- Two sprung bolts lock the rear edge of a drone's battery hatch. This part guides them under the hatch skin.
- Datum: hatch centre line; y aft from the front edge of the hatch's opening; z up from the plane of the opening's side edges, which climbs 10° aft. The hatch's own edges lie 0.8 inside the opening.
- Bolts: 6 diameter, 32 long, axes at x ±48, z 19; tips at y 256.5 when shut, drawn forward 5 to open.
- The strikers' faces stand at y 252.5.
- Springs: 5 diameter, 14 long when shut, in line ahead of the bolts.
- Levers: 3 mm pins standing up from the bolts at y 245, worked by a finger through holes in the skin. Something must stop them at both ends of travel.
- Hatch underside: about z 33 to 36 over the bolts, curved.
- Each bolt holds about 7 N of air suction.
- Rain enters at the levers and must not drip on the batteries, which reach 64 either side of centre.
- 40 needed a year.

Both bores must stay parallel under a curved skin, and each needs a drain. I make the pair as one piece in sintered PA12, with its top following the hatch so that it can be bonded there.

Each bolt runs in a 6.4 mm bore in a block 10 mm wide, which leaves 1.8 mm walls. The bore is closed in front by 2 mm, where the spring stands, and open aft, so the tip reaches 4.5 mm out. A strap 1.6 mm thick and 14 wide joins the blocks under the skin and keeps them 96 mm apart.

The lever's slot is 3.8 mm wide and 8 long: the 3 mm pin plus 5 of travel. Its ends are the stops.

Water runs down the bore to its low front end, then through a sloping spout of 3.5 mm bore that ends 72 mm from the centre, 8 outside the batteries.

The model, in build123d:

```python
"""Bolt guide. Rain that enters by the levers runs down the bores, and out of two spouts beside the packs."""

import math
from functools import cache
from build123d import *

BODY_WALL = 1.3
BOND = 0.08
BODY = [(-436, 3, 133, 139, 136), (-433, 15, 124, 153, 138), (-425, 30, 114, 173, 142), (-405, 48, 104, 194, 147),
        (-360, 69, 94, 218, 152), (-280, 89, 90, 242, 161), (-180, 99, 90, 260, 170), (-60, 102, 92, 271, 176),
        (40, 100, 96, 274, 181), (160, 92, 110, 275, 190), (300, 77, 140, 273, 204), (450, 59, 176, 269, 221),
        (600, 42, 208, 266, 237), (720, 31, 219, 267, 243), (795, 27, 218, 272, 245)]
FULL = 2.35  # how square the sections are; 2 is an ellipse
LEAN = math.tan(math.radians(1.5))  # draft of each half from the seam
HATCH = Plane((0, -378, 178)).rotated((10, 0, 0))  # the side edges of its opening lie in this plane
HATCH_L = 262
LEDGE = 5
LAP_T = 1.6
STRIKER = 4.5
BOLT_X, BOLT_Z, BOLT_D, BOLT_L, BOLT_TRAVEL = 48, 19, 6, 32, 5  # hatch bolts, in the hatch's plane
LEVER_Y = 245
LEVER_D = 3
BOLT_SPRING_L = 14
LEVER_SLOT = 3.8
PACK = (64, 200, 90)
CUT, KEEP = Mode.SUBTRACT, Mode.INTERSECT
FAR = 2000


def block(x0, x1, y0, y1, z0, z1):
    return Solid.make_box(x1 - x0, y1 - y0, z1 - z0, Plane((x0, y0, z0)))


def rod(d, start, end):
    way = Vector(end) - Vector(start)
    return Solid.make_cylinder(d / 2, way.length, Plane(start, z_dir=way))


def blend(rows, count):
    """Rows at even steps, on curves that pass through the given ones and never overshoot them."""
    steps = [math.hypot(b[0] - a[0], max(abs(v - u) for u, v in zip(a[1:], b[1:]))) for a, b in zip(rows, rows[1:])]
    rates = [[(v - u) / h for u, v in zip(a, b)] for a, b, h in zip(rows, rows[1:], steps)]
    slopes = [rates[0], *([2 * p * q / (p + q) if p * q > 0 else 0 for p, q in zip(a, b)] for a, b in zip(rates, rates[1:])), rates[-1]]
    out = []
    for i in range(count):
        s, k = i * sum(steps) / (count - 1), 0
        while k < len(steps) - 1 and s > steps[k]:
            s, k = s - steps[k], k + 1
        t, h = s / steps[k], steps[k]
        out.append([(1 + 2 * t) * (1 - t) ** 2 * a + t * (1 - t) ** 2 * h * p + t * t * (3 - 2 * t) * b + t * t * (t - 1) * h * q
                    for a, b, p, q in zip(rows[k], rows[k + 1], slopes[k], slopes[k + 1])])
    return out


def inward(rows, wall):
    """The rows of a rounded body, moved in square to its skin."""
    out = []
    for k, (y, half, low, high, mid) in enumerate(rows):
        a, b = rows[max(k - 1, 0)], rows[min(k + 1, len(rows) - 1)]
        slopes = [way * (b[i] - a[i]) / (b[0] - a[0]) for i, way in ((1, 1), (2, -1), (3, 1))]
        mean = sum(slopes) / 3
        aft = wall * mean / math.hypot(1, mean)
        side, under, over = (wall * math.hypot(1, m) - m * aft for m in slopes)
        out.append((y + aft, half - side, low + under, high - over, mid))
    return out


def flank(half, low, high, mid, steps=16):
    """x and z down one side of a section, from spine to belly."""
    turns = [k * math.pi / steps for k in range(steps + 1)]
    rays = [(math.sin(t), math.cos(t), (abs(math.sin(t)) ** FULL + abs(math.cos(t)) ** FULL) ** (-1 / FULL)) for t in turns]
    return [(half * r * s, mid + r * c * ((high - mid if c > 0 else mid - low) - LEAN * half * r * s)) for s, c, r in rays]


def oval(y, half, low, high, mid):
    """A section of the body, across y."""
    side, pace = flank(half, low, high, mid), half * math.pi / 16
    return Wire([Edge.make_spline([Vector(way * x, y, z) for x, z in side], [Vector(way * out, 0, -LEAN) * pace for out in (1, -1)],
                                  parameters=list(range(17)), scale=False) for way in (1, -1)])


@cache
def body_rows(inset=0.0, count=60):
    return inward(blend(BODY, count), inset)


@cache
def hull(inset=0.0):
    """The body from nose to tail face, so far under its skin."""
    return Solid.make_loft([oval(*row) for row in body_rows(inset)])


UNDER_SKIN = BODY_WALL + BOND


@cache
def hatch_hull(inset=0.0):
    """The body in the hatch's own coordinates."""
    return hull(inset).transform_shape(HATCH.forward_transform)


BOLT_TIP, STRIKER_Y = HATCH_L - LEDGE - 0.5, HATCH_L - LEDGE - STRIKER
BOLT_FLOOR = BOLT_TIP - BOLT_L - BOLT_SPRING_L

rear = STRIKER_Y - 0.5
spouts = lambda d: [rod(d, (s * BOLT_X, BOLT_FLOOR + 4, BOLT_Z - 1.5), (s * (PACK[0] + 8), BOLT_FLOOR + 4, BOLT_Z - 9)) for s in (1, -1)]
with BuildPart() as guide:
    add([*(block(x - 5, x + 5, BOLT_FLOOR - 2, rear, BOLT_Z - 5, FAR) for x in (BOLT_X, -BOLT_X)), *spouts(6)])
    add(block(-BOLT_X, BOLT_X, BOLT_FLOOR - 2, BOLT_FLOOR + 12, BOLT_Z, FAR) - hatch_hull(UNDER_SKIN + LAP_T))
    add(hatch_hull(UNDER_SKIN), mode=KEEP)
    add(spouts(3.5), mode=CUT)
    for x in (BOLT_X, -BOLT_X):
        add(rod(BOLT_D + 0.4, (x, BOLT_FLOOR, BOLT_Z), (x, rear, BOLT_Z)), mode=CUT)
        add(block(x - LEVER_SLOT / 2, x + LEVER_SLOT / 2, LEVER_Y - BOLT_TRAVEL - LEVER_D / 2, LEVER_Y + LEVER_D / 2, BOLT_Z, FAR), mode=CUT)

result = guide.part
```
